- Joins eight stator coils to four leads in a stepper motor, as two phases of four coils in series, 5 A each.
- Datum: the stator's rear face and the axis; the leads leave at 90°.
- Sixteen 1.2 mm pins, two a pole, 37.1 mm out along the pole's centreline and 10.5 mm to either side. Poles at 0°, 45° and so on. Tips at 9.5 mm. The coils' ends, wrapped and soldered round the pins, are 3.1 mm across and reach 7.4 mm.
- Four posts with 2 mm pegs, 39.5 mm from the axis at ±22.5° and 180 ± 22.5°. Shoulders at 7.5 mm.
- End turns reach 5.9 mm.
- Bearing hub: radius 25.3 mm. Housing: octagon 39.9 mm from axis to sides.
- The leads, 2 mm thick, lie on the rear side, then bend outward at 8 mm radius to an exit centred 8 mm behind the stator. They must be tied down.
- 20,000 a year.

The pins stand in a ring, so the board is one too: 1 mm FR4, etched on both sides and routed. Copper on two faces lets the phases cross without wires. Resting on the posts at 7.5 mm, it clears the end turns by 1.6 mm, but the wraps round the pins by only 0.1 mm. So on the front face each track must stay 2.5 mm from the centre of any pin that it doesn't join.

Its 53 mm bore and its outline, an octagon 38.7 mm from axis to sides, each leave about 1.2 mm to the metal. The leads' exit lies level with the board itself, so a notch 12 mm wide, cut in to 30.5 mm from the axis, lets them bend down through its plane.

Peg holes of 2.2 mm locate the board. Pin holes of 1.5 mm, plated through because an iron reaches only the rear face, leave 0.3 mm for position errors and solder. Four lead holes, two on each side of the notch, lie 32.5 mm from the axis. Beside the notch are two 1.2 mm holes for the cord that ties the leads down, so a pull doesn't reach the solder.

CAD program (OpenSCAD, mm):

```openscad
// Connection board. z = 0 is its front face, which rests on the posts 7.5 mm behind the stator; z runs to the rear.

$fn = 96;

POLES = 8;
POLE_PITCH = 360 / POLES;
PIN_AT = [37.1, 10.5];
PEG_R = 39.5;
PEG_ANGLES = [for (side = [0, 180], turn = [-1, 1]) side + turn * POLE_PITCH / 2];
BOARD_T = 1;
BOARD_APOTHEM = 38.7;
BOARD_BORE = 53;
BOARD_CORNER_R = 2;
BOARD_NOTCH_W = 12;
BOARD_NOTCH_AT = 30.5;
BOARD_NOTCH_R = 1;
PEG_HOLE_D = 2.2;
PIN_HOLE_D = 1.5;
LEAD_HOLE_D = 1.5;
LEAD_PAD_R = 32.5;
LEAD_PADS = [36, 50, 130, 144];  // red A+, yellow B+, green A-, blue B-: degrees round the board
LACE_HOLE_D = 1.2;
LACE_HOLE_R = 35.2;
LACE_ANGLES = [90 - POLE_PITCH / 2, 90 + POLE_PITCH / 2];


// An octagon with rounded corners and flats on the x and y axes.
module octagon(apothem, radius) {
    offset(r = radius)
        rotate(POLE_PITCH / 2)
            circle(r = (apothem - radius) / cos(POLE_PITCH / 2), $fn = POLES);
}

// The notch runs out past the edge, so only its inner corners are rounded.
module notch() {
    r = BOARD_NOTCH_R;
    translate([-BOARD_NOTCH_W / 2 + r, BOARD_NOTCH_AT + r])
        offset(r = r)
            square([BOARD_NOTCH_W - 2 * r, BOARD_APOTHEM - BOARD_NOTCH_AT + r]);
}

// An octagon with a notch where the leads bend to their exit.
module outline() {
    difference() {
        octagon(BOARD_APOTHEM, BOARD_CORNER_R);
        notch();
    }
}

module pin_holes() {
    for (k = [0 : POLES - 1], side = [1, -1])
        rotate(k * POLE_PITCH)
            translate([PIN_AT.x, side * PIN_AT.y])
                circle(d = PIN_HOLE_D);
}

module holes(radius, angles, d) {
    for (a = angles)
        rotate(a)
            translate([radius, 0])
                circle(d = d);
}

module board() {
    linear_extrude(height = BOARD_T)
        difference() {
            outline();
            circle(d = BOARD_BORE, $fn = 192);
            pin_holes();
            holes(PEG_R, PEG_ANGLES, PEG_HOLE_D);
            holes(LEAD_PAD_R, LEAD_PADS, LEAD_HOLE_D);
            holes(LACE_HOLE_R, LACE_ANGLES, LACE_HOLE_D);
        }
}

board();
```
